This part closes the gap between the copper cathode pole of a press-pack thyristor and its alumina housing, gas-tight through 80 K swings, without passing the pole's 20 kN clamp force or its heat growth to the ceramic. Depths run inwards from the underside of the pole's 63 mm head: the pole's neck is 56 mm across, the ceramic ring (80 mm outside, 72 mm bore, edges chamfered 0.3 mm) has its end face at 0.5 mm, each braze joint is 0.05 mm thick, and a cathode flange (76.6 mm outside, 65.6 mm bore) rests on the part at depth 0, bringing in 4 N·m from the driver board (25 N at 161 mm) and the 1,100 A turn-off pulse of about 1 µs. Inside, spring parts fill the middle 62 mm from 1.85 mm down, and the gate terminal, at 20 V to this part, lies at 4.05 mm and needs a 1 mm gap; 3,000 a year are made.

Copper grows more than alumina, so a flat lid would push that movement straight into the brazed joints. This lid has a fold 2.5 mm deep round the pole, which bends instead.

Kovar expands much like alumina, which spares the ceramic joint as it cools from brazing. The 0.4 mm sheet is thin enough to flex, yet closed all round it gives the pulse a path 2π x 31.5 = 198 mm wide at the pole.

The flat inside the fold is brazed under the pole's head; its 56.2 mm hole closes on the neck as the copper grows in the furnace. The flat border lies on the ceramic, so that the flange's load goes directly into it. The fold's outer wall, 71.8 mm across, centres the lid in the 72 mm bore, and its floor stays 1.1 mm from the gate terminal.

The bend beside the border has to clear the ceramic's bore edge, which is chamfered only 0.3 mm. An inside radius of 0.8 mm meets this edge and holds the lid about 0.06 mm too high, which leaves a joint of 0.11 mm for 0.05 mm of braze and may leak. The bends are therefore 0.4 mm: the border is then flat from a radius of 35.9 + 0.4 = 36.3 mm, just where the ceramic's end face begins, and the joint closes to 0.05 mm.

It is pressed in two strokes from a laser-cut blank of annealed sheet: the first forms the fold with easier bends, the second sets them to 0.4 mm inside radius, one sheet thickness.

The model, in FreeCAD:

```python
"""Cathode diaphragm. Its outer face lies on z = 0, at depth 0.05 mm, under the braze; z runs into the housing."""

import math

import FreeCAD as App
import Part
from FreeCAD import Vector

NECK_D = 56
PLAY = 0.2  # on the diameter, between pieces that centre each other
SHEET = 0.4
FOLD_START, FOLD_SLANT = 32.4, 0.6  # the expansion fold makes a groove round the pole
FOLD_H, FOLD_R = 2.5, 0.4  # a bend of 0.8 would foul the ceramic's bore edge
CERAMIC_D = 80
BORE_D = 72
LID_HOLE_D = NECK_D + PLAY  # the neck grows tight in it at brazing heat
FOLD_END = (BORE_D - PLAY - SHEET) / 2
FOLD = [(FOLD_START, 0), (FOLD_START + FOLD_SLANT, FOLD_H), (FOLD_END, FOLD_H), (FOLD_END, 0)]


def bent_line(path, radius, offset):
    """The edges of a path in XZ with its corners rounded to radius, then shifted to its left by offset."""
    edges = []
    last = path[0] + Vector(0, 0, offset)
    for a, b, c in zip(path, path[1:], path[2:]):
        u = (b - a).normalize()
        v = (c - b).normalize()
        left_u = Vector(-u.z, 0, u.x)
        left_v = Vector(-v.z, 0, v.x)
        turn = 1 if left_u.dot(v) > 0 else -1  # 1 bends to the left
        length = radius * math.tan(u.getAngle(v) / 2)
        centre = b - u * length + left_u * (turn * radius)
        start = b - u * length + left_u * offset
        middle = centre + (b - centre).normalize() * (radius - turn * offset)
        end = b + v * length + left_v * offset
        edges.append(Part.makeLine(last, start))
        edges.append(Part.Arc(start, middle, end).toShape())
        last = end
    edges.append(Part.makeLine(last, path[-1] + Vector(0, 0, offset)))
    return edges


def dish(corners, radius, thickness, bend_r):
    """A round sheet whose middle lies on z = 0, pressed up or down through corners (radius, rise)."""
    path = [(0, 0), *corners, (radius, corners[-1][1])]
    path = [Vector(r, 0, z + thickness / 2) for r, z in path]
    half = Vector(0, 0, thickness / 2)
    lower = bent_line(path, bend_r + thickness / 2, -thickness / 2)
    upper = bent_line(path, bend_r + thickness / 2, thickness / 2)
    rim = Part.makeLine(path[-1] - half, path[-1] + half)
    middle = Part.makeLine(path[0] + half, path[0] - half)
    profile = Part.Face(Part.Wire(lower + [rim] + upper[::-1] + [middle]))
    return profile.revolve(Vector(0, 0, 0), Vector(0, 0, 1), 360)


across = CERAMIC_D

part = dish(FOLD, across / 2, SHEET, FOLD_R)
hole = Part.makeCylinder(LID_HOLE_D / 2, 3 * SHEET, Vector(0, 0, -SHEET))

result = part.cut(hole)
Part.show(result)
```
